Operators turn a drilling head on its quill to set the hole pattern, then lock it with a single hand tool. This part does the locking.

- It surrounds a collar of 63.96 mm diameter, from the collar's rear end (datum) to a step at 16 mm.
- The collar has two lengthwise slits; inside it lie a split bush, 54.96 mm outside, and the plain 48 mm quill, from which the head of up to 6 kg hangs.
- Locked, the head must resist 20 N m about the quill.
- At 8 mm from the datum the collar has a 4.5 mm radial hole. Behind it the bush has a groove all round, 4.6 mm wide, with its floor at 51.4 mm diameter. Use these so that neither this part nor the bush drops off when slack.
- Stay within a 130 mm circle.
- Cutting fluid and frequent handling. Yearly need: 120.

A slit ring closed by one M6 screw gives an even squeeze with one key. At 8 kN and friction 0.1, two sides hold 2 × 8,000 × 0.1 × 0.024 = 38 N m on the quill, less what it takes to close the collar and bush. The 20 N m needs a test, but there is margin.

The lugs rule out a plain turned ring, so it is milled from C45, which takes repeated tightening in its own thread, and blackened. The ring is 77 mm outside, 64 mm inside and 16 mm high, with a 2 mm slit between two lugs.

The screw lies 46 mm from the centre, so its 11 mm counterbore misses the ring's wall. One lug sinks the head; the other is tapped, and an M6 × 25 engages 12 mm. The lugs blend into the ring with 6 mm radii. Hands are often on this ring, and chamfers on its bore alone would leave the outline of ring and lugs sharp, so that is broken by 0.5 mm all round. The slit and the counterbores are deburred before it is blackened.

Opposite the slit, an M4 thread takes a 12 mm screw. Its end reaches a radius of 26 mm, inside the groove but clear of the floor. This ties ring, collar and bush together, but nothing ties the bush to the quill: once the M6 is slack, the whole head can slide off. It must rest on a block before the M6 is loosened, and the operators' instructions must say so. Instructions are seldom at hand when the key goes in, so the lug that sinks the screw's head is also laser-marked SUPPORT HEAD, in 3 mm letters on its rear face, which is the upper one at work.

The model, in CadQuery:

```python
"""Clamp ring."""

import cadquery as cq

EDGE = 0.5  # edge break all round the outline of ring and lugs
MOUTH = 0.3  # chamfers at both ends of the ring's bore
CLEARANCE = {4: 4.5, 5: 5.5, 6: 6.6}
COUNTERBORE = {4: 8, 5: 9.5, 6: 11}
RING_D, RING_BORE, RING_H = 77, 64, 16
LUG_Y, LUG_HEAD, LUG_NUT, LUG_BLEND = 46, 20, 17, 6
CLAMP_SEAT = 12  # from the middle of the slit to the seat of the screw's head
SLIT = 2
RING_SCREW_SEAT = 38
RING_SCREW_L = 12

lugs = (
    cq.Workplane("XY")
    .box(LUG_HEAD + LUG_NUT, LUG_Y + RING_H, RING_H, centered=False)
    .translate((-LUG_HEAD, -LUG_Y - RING_H, 0))
)

# side view, with the lugs' ends rounded
side = (
    cq.Workplane("YZ")
    .moveTo(RING_D, 0)
    .lineTo(-LUG_Y, 0)
    .threePointArc((-LUG_Y - RING_H / 2, RING_H / 2), (-LUG_Y, RING_H))
    .lineTo(RING_D, RING_H)
    .close()
    .extrude(RING_D, both=True)
)

ring = (
    cq.Workplane("XY")
    .circle(RING_D / 2)
    .extrude(RING_H)
    .union(lugs)
    .edges("|Z")
    .filter(lambda e: -LUG_Y < e.Center().y < -RING_BORE / 4)
    .fillet(LUG_BLEND)
    .intersect(side)
    .edges("%CIRCLE or |Y")
    .chamfer(EDGE)  # the outline, and on round the lugs' ends
)

ring = (
    ring.cut(cq.Workplane("XY").circle(RING_BORE / 2).extrude(RING_H))
    .edges("%CIRCLE")
    .filter(lambda e: abs(e.radius() - RING_BORE / 2) < 1e-3)
    .chamfer(MOUTH)
)

# clamp screw: head, clearance and thread
clamp = cq.Workplane("YZ", origin=(0, -LUG_Y, RING_H / 2))
ring = (
    ring.cut(clamp.workplane(offset=-LUG_HEAD).circle(COUNTERBORE[6] / 2).extrude(LUG_HEAD - CLAMP_SEAT))
    .cut(clamp.workplane(offset=-CLAMP_SEAT).circle(CLEARANCE[6] / 2).extrude(CLAMP_SEAT))
    .cut(clamp.circle(6 / 2).extrude(LUG_NUT))
)

slit = (
    cq.Workplane("XY")
    .box(SLIT, RING_D, RING_H, centered=(True, False, False))
    .translate((0, -RING_D, 0))
)
ring = ring.cut(slit)

ring_screw = cq.Workplane("XZ", origin=(0, RING_SCREW_SEAT, RING_H / 2))
ring = (
    ring.cut(ring_screw.circle(4 / 2).extrude(RING_SCREW_L))
    .cut(ring_screw.circle(COUNTERBORE[4] / 2).extrude(-1))
)

result = ring  # blackened, then laser-marked SUPPORT HEAD on the rear face of the lug with the screw's head
```
